Breakers of several ratings roll into cradles that look alike. A fence on the cradle's floor lets only the right one in: a breaker of another rating carries a key that reaches further inward and strikes the fence. Design the key for the breaker that belongs here. It must pass outside the fence with 4 mm to spare.

The key sits on the inner face of the breaker's right cheek, a 3 mm steel plate. This has two 4.5 mm holes, 13 mm apart on a level line 58 mm above the cradle's floor, and can be reached with a screwdriver from outside only.

The fence is 28 mm high and 26 mm long, and its nearer face is 32 mm inward of the cheek. With the breaker fully in, it ends 14 mm ahead of the front hole; the breaker travels 59.5 mm past it. In its own cradle the key bears no load. Dry, indoors; 2,000 a year.

What matters here is one length, the reach inward from the cheek. The key is an angle of 2.5 mm DC01 sheet, laser-cut, bent once and zinc plated; another rating then needs only another blank length.

Its foot reaches 28 mm inward. The fence begins at 32 mm, so 4 mm remain between them. The foot's underside lies 18 mm above the floor and thus 10 mm below the fence's top, at a height where a longer foot would meet the fence squarely.

The upright leg is 54 mm high and, like the foot, 28 mm wide. It is tapped M4 twice, since the screws come from outside the cheek and nobody can hold a nut inside. Two screws also keep the key from turning, which would tilt the foot. The free corners are rounded to 3 mm.

CAD program (FreeCAD, mm):

```python
"""Rejection key, in its place on the breaker: x runs from the breaker's middle to the right, y to the rear, z up.

The cheek's inner face is at x = 194, the fence's nearer face at x = 162 and the cradle's floor at z = 20.
"""

import math
import FreeCAD as App
import Part
from FreeCAD import Vector


def polar(centre, radius, angle):
    return (centre[0] + radius * math.cos(math.radians(angle)), centre[1] + radius * math.sin(math.radians(angle)))


SHEET_T = 2.5
REJECTION_X = (96, 162)
KEY_SCREWS = [(y, 78) for y in (84, 97)]
BODY_HALF = 194

web, (front, back), low = (BODY_HALF - SHEET_T, BODY_HALF), (76, 104), 38
top = 92
end = REJECTION_X[1] + 4
r = SHEET_T
centre = (BODY_HALF - r - SHEET_T, low + r + SHEET_T)


def point(x, z):
    return Vector(x, front, z)


# The bent sheet in section, from the free end of the flange round to the top of the web
outer = [point(end, low), point(centre[0], low), point(web[1], centre[1]), point(web[1], top)]
inner = [point(web[0], top), point(web[0], centre[1]), point(centre[0], low + SHEET_T), point(end, low + SHEET_T)]
profile = Part.Wire([
    Part.LineSegment(outer[0], outer[1]).toShape(),
    Part.Arc(outer[1], point(*polar(centre, r + SHEET_T, -45)), outer[2]).toShape(),
    Part.LineSegment(outer[2], outer[3]).toShape(),
    Part.LineSegment(outer[3], inner[0]).toShape(),
    Part.LineSegment(inner[0], inner[1]).toShape(),
    Part.Arc(inner[1], point(*polar(centre, r, -45)), inner[2]).toShape(),
    Part.LineSegment(inner[2], inner[3]).toShape(),
    Part.LineSegment(inner[3], outer[0]).toShape(),
])
key = Part.Face(profile).extrude(Vector(0, back - front, 0))

# The four free corners: the only edges as long as the sheet is thick
corners = [e for e in key.Edges if abs(e.Length - SHEET_T) < 1e-4]
key = key.makeFillet(3, corners)

for y, z in KEY_SCREWS:
    key = key.cut(Part.makeCylinder(4 / 2, SHEET_T + 2, Vector(web[0] - 1, y, z), Vector(1, 0, 0)))

result = key
Part.show(result)
```
